A 22 kg battery lies on a flat tray in a field robot and must not hop or wander. Two of these straps hold it, so we need four a year.

Take the tray's top and the battery's centreline as datum.
- Battery: 330 mm wide, 135 mm high. It slides in and out lengthwise, under the fitted straps.
- A self-adhesive foam strip, 25 mm wide and 6 mm thick with a slippery face, lines the strap. It should be squeezed to 4.5 mm.
- The tray is 5 mm thick and 390 mm wide, with M4 threads 184.5 mm either side of the centreline.
- The deck above is 150 mm over the tray.

Load for each strap: 108 N upward when a bump lifts the battery with 1 g net, and 16 N sideways on a slope. The space is dry and fan-cooled.

Battery and squeezed foam fix the inside at 339 mm wide and 139.5 mm high. The foam's 1.5 mm of squeeze takes up differences between battery cases while they still slide.

I bend the strap from 2 mm 5052-H32 sheet, which takes an inside radius of 2 mm and needs no coating in a dry space. It is 25 mm wide, like the foam. Its top is at 141.5 mm, 8.5 mm under the deck.

The feet point outward, so that their screws can be reached beside the battery. Each foot is 22 mm long from the leg's middle, with a 4.5 mm hole 14 mm out. A bump puts 54 N on each leg: 54 × 14 = 756 N mm, over a section modulus of 25 × 2² / 6 = 16.7 mm³, is 45 MPa. That is well within the alloy's strength.

Four bends and two holes make the whole part.

CAD program (CadQuery, mm):

```python
"""Battery strap. The battery slides through it on the lining, whose foam takes up 1.5 mm more or less of the case."""

import cadquery as cq

CLEARANCE = {2: 2.4, 3: 3.4, 4: 4.5, 5: 5.5, 6: 6.6, 8: 9, 10: 11, 12: 13.5, 16: 17.5}  # ISO 273

BATTERY = (330, 350, 135)
STRAP = (25, 2)
STRAP_FOOT = 22
LINING_SQUEEZED = 4.5


def strap_bolts():
    return [side * (BATTERY[0] / 2 + LINING_SQUEEZED + STRAP_FOOT - 7) for side in (-1, 1)]


wide, t = STRAP
y, top = BATTERY[0] / 2 + LINING_SQUEEZED + t / 2, BATTERY[2] + LINING_SQUEEZED + t / 2

half = [
    (y + t / 2, top + t / 2),
    (y + t / 2, t),
    (y + STRAP_FOOT, t),
    (y + STRAP_FOOT, 0),
    (y - t / 2, 0),
    (y - t / 2, top - t / 2),
]
part = (
    cq.Workplane("YZ")
    .polyline(half + [(-a, b) for a, b in reversed(half)])
    .close()
    .extrude(wide / 2, both=True)
)

# bends: inner radius t, outer radius 2 t
for side in (-1, 1):
    for a, b, radius in [
        (y + t / 2, t, t),
        (y - t / 2, 0, 2 * t),
        (y - t / 2, top - t / 2, t),
        (y + t / 2, top + t / 2, 2 * t),
    ]:
        part = part.edges(cq.selectors.NearestToPointSelector((0, side * a, b))).fillet(radius)

bolt_holes = (
    cq.Workplane("XY")
    .pushPoints([(0, bolt_y) for bolt_y in strap_bolts()])
    .circle(CLEARANCE[4] / 2)
    .extrude(t)
)

result = part.cut(bolt_holes)
```
